- Levels one leg of a heavy table and carries it on a tilting disc.
- Datum: the floor.
- Disc: socket of 13 mm radius centred at 26 mm, top face at 24 mm. A 15 mm hole leads down into a 26 mm recess whose ceiling is at 12 mm.
- An M6 x 12 screw with an 18 x 1.6 mm washer, fitted from below, keeps the disc on. The washer needs 2 mm of play.
- Leg: M24 x 3 thread through a 25 mm plate, lower face at 65 mm, to be raised 50 mm. A 12 mm lock nut runs beneath it.
- Load: 12 kN, 500 N sideways. Floor slopes up to 5°.
- Turned under load with an open spanner; the user must see where the stroke ends.
- Washed floors. 1,600 a year.

With the leg fully raised, the side push bends the thread root to 54 MPa and the load adds 37 MPa, so plain C45 will do. It is turned from bar, the hexagon is milled, and zinc plating deals with the wet floor.

The lower end is a half ball of 12.95 mm radius. Being slightly smaller than the socket, it bears deep down and can't wedge in the mouth. A 10 mm pin below it takes the M6 screw and ends 10 mm above the floor, which gives the washer its 2 mm.

The hexagon, 27 mm across flats, starts 2 mm above the disc, so the disc can tilt 8°. The thread is 125 mm long and still passes about 20 mm beyond the plate at full height. A 3 mm wide groove, 21 mm in diameter, shows under the lock nut at 50 mm of stroke. It is shallower than the thread, so it costs no strength.

The part in build123d (millimetres):

```python
"""Foot spindle. Its origin is on the floor, like the disc's."""

from math import sqrt
from build123d import *

TUBE_Z = 68
BOTTOM_PROUD = 3  # stands out of the tube for its fillet weld
THREAD_D = 24
THREAD_L = 125
THREAD_CHAMFER = 2
STROKE = 50  # working height 880 to 930
LOCK_NUT_H = 12
MARK_D, MARK_W = 21, 3  # this groove comes out under the lock nut at the end of the stroke
HEX_AF, HEX_H, HEX_CHAMFER = 27, 11, 1.5
HEX_GAP = 2  # the disc tilts 8 degrees, until its cone meets the hexagon
DISC_H = 24
SOCKET_R = 13  # greased seat of the spindle's half ball
BALL_PLAY = 0.1  # on the diameter: the plated ball bears deep in the socket, clear of its mouth
BALL_R = SOCKET_R - BALL_PLAY / 2
PIN_D, PIN_HOLE, PIN_PLAY = 10, 15, 2  # the pin only keeps the disc on, and is clear at full tilt
RECESS_H = 12
KEEP_D = 6
KEEP_TAPPED, KEEP_DRILL, KEEP_DRILLED = 13, 5, 17
PIN_Z = RECESS_H - PIN_PLAY
SOCKET_Z = HEX_Z = DISC_H + HEX_GAP
BALL_Z = SOCKET_Z - sqrt(SOCKET_R**2 - (PIN_HOLE / 2) ** 2) + sqrt(BALL_R**2 - (PIN_HOLE / 2) ** 2)
THREAD_Z = HEX_Z + HEX_H
BOTTOM_Z = TUBE_Z - BOTTOM_PROUD
NUT_Z = BOTTOM_Z - LOCK_NUT_H
MARK_Z = NUT_Z + STROKE - MARK_W


def hexagon(flats, height, bore=0):
    """A spanner hexagon with its corners chamfered."""
    corner = flats / sqrt(3)
    with BuildPart() as nut:
        with BuildSketch():
            Circle(corner)
        extrude(amount=height)
        chamfer(nut.edges().filter_by(GeomType.CIRCLE), HEX_CHAMFER)
        with BuildSketch():
            RegularPolygon(corner, 6)
        extrude(amount=height, mode=Mode.INTERSECT)
        if bore:
            Hole(bore / 2)
    return nut.part


# Drawn without the centre hole in its tip and the drill's point
with BuildPart() as spindle:
    with Locations((0, 0, BALL_Z)):
        Sphere(BALL_R)
    split(bisect_by=Plane.XY.offset(HEX_Z), keep=Keep.BOTTOM)
    with BuildSketch(Plane.XY.offset(PIN_Z)):
        Circle(PIN_D / 2)
    extrude(amount=HEX_Z - PIN_Z)
    with Locations((0, 0, HEX_Z)):
        add(hexagon(HEX_AF, HEX_H))
    with BuildSketch(Plane.XY.offset(THREAD_Z)):
        Circle(THREAD_D / 2)
    extrude(amount=THREAD_L)
    chamfer(spindle.edges().sort_by(Axis.Z)[-1], THREAD_CHAMFER)
    with BuildSketch(Plane.XY.offset(MARK_Z)):
        Circle(THREAD_D / 2)
        Circle(MARK_D / 2, mode=Mode.SUBTRACT)
    extrude(amount=MARK_W, mode=Mode.SUBTRACT)
    with Locations((0, 0, PIN_Z)):
        Hole(KEEP_DRILL / 2, KEEP_DRILLED)
        Hole(KEEP_D / 2, KEEP_TAPPED)

result = spindle.part
```
